A robot's base has an opening on its turning axis, through which a twisting bundle of cables and hoses rises. Please design the lining that keeps the bundle off the gears and the grease off the bundle.

Heights are from the underside of the base's deck. The deck has a 68 mm H7 bore from 0 to 20.4 mm, its upper edge chamfered 0.5 mm, with a flat face round it. The lining stands fixed there. Above, it passes a fixed reducer bore of 72 mm and a gear of 74 mm bore that spins at 940 rpm. At 174 to 184 mm a 70 mm lip seal in the turning head runs on it, at 28 rpm. The bundle is 42 mm across, turns 180 degrees either way and leans on the rim. 400 a year.

The seal sets the outside at 70 mm, which also leaves 1 mm to the reducer and 2 mm to the spinning gear. I turn the sleeve from drawn C45 tube and leave the tube's 60 mm bore as it is: it gives the 42 mm bundle 9 mm all round and needs no machining over a length of 193 mm.

The foot is turned to 68.08 mm, a press fit of 0.08 in the deck. That holds it without a flange or screws. With both edges broken, the step up to 70 mm keeps almost no land on the deck's face, so the sleeve is pressed in to a gauged height.

The top stands 9 mm above the seal, so the seal never runs near the edge. At 28 rpm its lip slides at only 0.1 m/s, and a turned and polished surface will do. The foot's end edges are chamfered 0.8 mm. At the top that would be too little, outside and inside. This end enters the seal against its lip, and at 68.4 mm across it could catch the lip and fold it; and the bundle rubs round the rim, where a chamfer's two corners would chafe the cables. So the top has a 20 degree lead outside, from 70 down to 66 mm over 5.5 mm, and a polished 2 mm radius inside. The lead is polished together with the seal's running surface, so that no sharp edge stays between them. It ends 3.5 mm above the seal. Its upper edge is rounded 0.5 mm, and 0.65 mm of the 5 mm wall stays flat between the two radii. Oil protects the steel.

The model, in build123d:

```python
"""Cable sleeve, upright along z. The underside of the deck is at z = 53."""

import math
from typing import NamedTuple
from build123d import *

Z = Vector(0, 0, 1)
STOCK = 3  # machining stock on castings
GLAND = 1.6
ROUGH_EDGE = 1
TAPER, RUN_OUT = 1 / 10, 3.5  # electrode fits, ISO 1089


def oblong(length, width, radius=0, u=0, v=0):
    return [(u + a * length / 2, v + b * width / 2, radius)[: 3 if radius else 2] for a, b in ((-1, -1), (1, -1), (1, 1), (-1, 1))]


class Holes(NamedTuple):
    """Drilled from each spot downward. end: "point", "flat", "through", or "mouth" for the countersink alone; over: metal above the spot that the drill takes too."""

    spots: list
    d: float
    depth: float
    end: str = "through"
    over: float = 0
    tap: float = 0
    thread: float = 0
    reamed: bool = False


class Seat(NamedTuple):
    """A milled round recess, or with no depth a faced circle. lead: chamfer at its mouth; cored: cast with stock in it."""

    spot: Plane
    d: float
    depth: float = 0
    lead: float = 0
    cored: bool = False
    over: float = STOCK + 1


class Pad(NamedTuple):
    """A raised face, milled flat."""

    spot: Plane
    length: float
    width: float
    over: float = STOCK + 1


class Back(NamedTuple):
    """The back of a flange, where its screws bear, faced from the bore outward. The spot lies on it and looks toward the joint face."""

    spot: Plane
    d: float
    bore: float


class Rim(NamedTuple):
    """The broken edge round a face: a diameter, or rounded corners. The spot lies on the face and looks toward the cutter's spindle; under: the face looks away from it."""

    spot: Plane
    d: float = 0
    corners: list = ()
    under: bool = False
    size: float = ROUGH_EDGE


class Pocket(NamedTuple):
    """A shallow recess inside rounded corners."""

    spot: Plane
    corners: list
    depth: float


class Taper(NamedTuple):
    """A 1:10 socket, d across at its mouth, with a drilled run-out."""

    spot: Plane
    d: float
    depth: float

    def drilled(self):
        return Holes([self.spot], self.d - TAPER * self.depth, self.depth + RUN_OUT, "point")


class Turned(NamedTuple):
    """A lathe piece along z from start: steps (diameter, to z) outside and inside, and circlip grooves (diameter, from z, to z)."""

    start: float
    outside: list
    inside: list = ()
    grooves: list = ()
    inner_grooves: list = ()
    chamfer: float = 0.5
    cones: tuple = ()  # the steps that end at these z slope from the diameter before
    cove: tuple = ()  # a round groove: diameter at its root, z, radius


DECK = (53, 75)
SLEEVE = Turned(DECK[0], [(68.08, DECK[1] - GLAND), (70, 246)], [(60, 246)], chamfer=0.8)
LEAD, LEAD_EDGE = (66, 5.5), 0.5  # into the seal: diameter at the top, length; the radius of its upper edge
RIM_R = 2  # inside the top, where the cables rub; polished


def outline(points, plane=Plane.XY):
    """A sketch through corners (u, v), or (u, v, radius) where they are rounded."""
    with BuildSketch(plane) as sketch:
        with BuildLine():
            Polyline(*(p[:2] for p in points), close=True)
        make_face()
        for u, v, radius in (p for p in points if len(p) == 3):
            fillet(sketch.vertices().sort_by_distance((u, v, 0))[0], radius)
    return sketch.sketch


def prism(plane, points, height, edge=0):
    solid = extrude(outline(points, plane), height, dir=plane.z_dir, mode=Mode.PRIVATE).solid()
    return solid.fillet(edge, [e for f in solid.faces().filter_by(plane) for e in f.edges()]) if edge else solid


def slab(plane, points, height, mode=Mode.ADD, edge=0):
    add(prism(plane, points, height, edge), mode=mode)


def spun(plane, points, mode=Mode.ADD):
    """Revolves corners (radius, height) about the plane's normal."""
    revolve(outline(points, Plane(plane.origin, x_dir=plane.x_dir, z_dir=-plane.y_dir)), Axis(plane.origin, plane.z_dir), mode=mode)


def rod(plane, d, low, high):
    return Solid.make_cylinder(d / 2, high - low, plane.offset(low))


def tube(d, bore, low, high, mode=Mode.ADD):
    spun(Plane.XY, [(bore / 2, low), (d / 2, low), (d / 2, high), (bore / 2, high)], mode)


def cut(*solids):
    add(list(solids), mode=Mode.SUBTRACT)


def removed(feature):
    """The solids that a machined feature takes away."""
    with BuildPart() as room:
        if isinstance(feature, Holes) and feature.end == "mouth":
            r = feature.d / 2 + feature.depth
            spun(Plane.XY, [(0, 0), (r, 0), (r - 2 * feature.depth, -2 * feature.depth), (0, -2 * feature.depth)])
        elif isinstance(feature, Holes):
            r, depth = feature.d / 2, feature.depth
            top = [(0, feature.over), (max(r, feature.tap / 2), feature.over)]
            thread = [(feature.tap / 2, -feature.thread), (r, -feature.thread)] if feature.tap else []
            foot = [(r, -depth), (0, -depth - (r * math.tan(math.radians(20)) if feature.end == "point" else 0))]
            spun(Plane.XY, top + (thread[:1] + foot[1:] if feature.tap and feature.thread == depth else thread + foot))
        elif isinstance(feature, Seat):
            r, lead = feature.d / 2, feature.lead
            mouth = [(r + lead, feature.over)] * bool(feature.over) + [(r + lead, 0), (r, -lead)] if lead else [(r, feature.over)]
            spun(Plane.XY, [(0, feature.over), *mouth, (r, -feature.depth), (0, -feature.depth)])
        elif isinstance(feature, Pad):
            slab(Plane.XY, oblong(feature.length, feature.width, 10), feature.over)
        elif isinstance(feature, Back):
            tube(feature.d + 2, feature.bore, -2 * STOCK, 0)
        elif isinstance(feature, Rim):
            inward = Z if feature.under else -Z
            with BuildSketch() as edge:
                Circle(feature.d / 2) if feature.d else add(outline(feature.corners))
            extrude(offset(edge.sketch, feature.size, mode=Mode.PRIVATE), feature.size, dir=inward)
            kept = extrude(edge.sketch, 2 * feature.size, dir=inward, mode=Mode.PRIVATE).solid()
            cut(kept.chamfer(feature.size, None, kept.faces().sort_by(Axis((0, 0, 0), inward))[0].edges()))
        elif isinstance(feature, Pocket):
            slab(Plane.XY.offset(-feature.depth), feature.corners, feature.depth)
        elif isinstance(feature, Taper):
            r, depth = feature.drilled().d / 2, feature.drilled().depth
            spun(Plane.XY, [(0, 0), (feature.d / 2, 0), (r, -feature.depth), (r, -depth), (0, -depth - r * math.tan(math.radians(20)))])
        else:
            with BuildSketch():
                SlotOverall(feature.length, feature.width)
            extrude(amount=-feature.depth)
    return [room.part.solid().moved(s.location) for s in (feature.spots if isinstance(feature, Holes) else [feature.spot])]


def machine(features):
    cut(*(solid for feature in features for solid in removed(feature)))


def contour(piece, inside=False):
    """The corners (radius, z) of a lathe piece's outside or bore, with a chamfer on every edge."""
    steps, sign, c = (piece.inside, -1, piece.chamfer) if inside else (piece.outside, 1, piece.chamfer)
    points, z = [], piece.start
    for k, (d, to) in enumerate(steps):
        r, slope = d / 2, (d - steps[k - 1][0]) / 2 / (to - z) * (to in piece.cones)
        low, high = (min(c, sign * (d - steps[n][0]) / 4) * (steps[max(k, n)][1] not in piece.cones) if 0 <= n < len(steps) else c for n in (k - 1, k + 1))
        points += [] if slope else [(r - sign * low, z), (r, z + low)] if low > 0 else [(r, z)]
        points += [(r - slope * high, to - high), (r - sign * high, to)] if high > 0 else [(r, to)]
        z = to
    return list(dict.fromkeys(points)) or [(0, piece.start), (0, piece.outside[-1][1])]


def turn(piece):
    spun(Plane.XY, contour(piece) + contour(piece, True)[::-1])
    for d, low, high in piece.grooves:
        tube(2 * d, d, low, high, Mode.SUBTRACT)
    for d, low, high in piece.inner_grooves:
        cut(rod(Plane.XY, d, low, high))
    if piece.cove:
        d, z, radius = piece.cove
        cut(Solid.make_torus(d / 2 + radius, radius, Plane.XY.offset(z)))


(d, top), (bore, _) = SLEEVE.outside[-1], SLEEVE.inside[0]
rim = [(d / 2, top - LEAD[1]), (LEAD[0] / 2, top, LEAD_EDGE), (bore / 2, top, RIM_R)]  # in place of the two upper chamfers

with BuildPart() as part:
    spun(Plane.XY, contour(SLEEVE)[:-2] + rim + contour(SLEEVE, True)[1::-1])

result = part.part
```
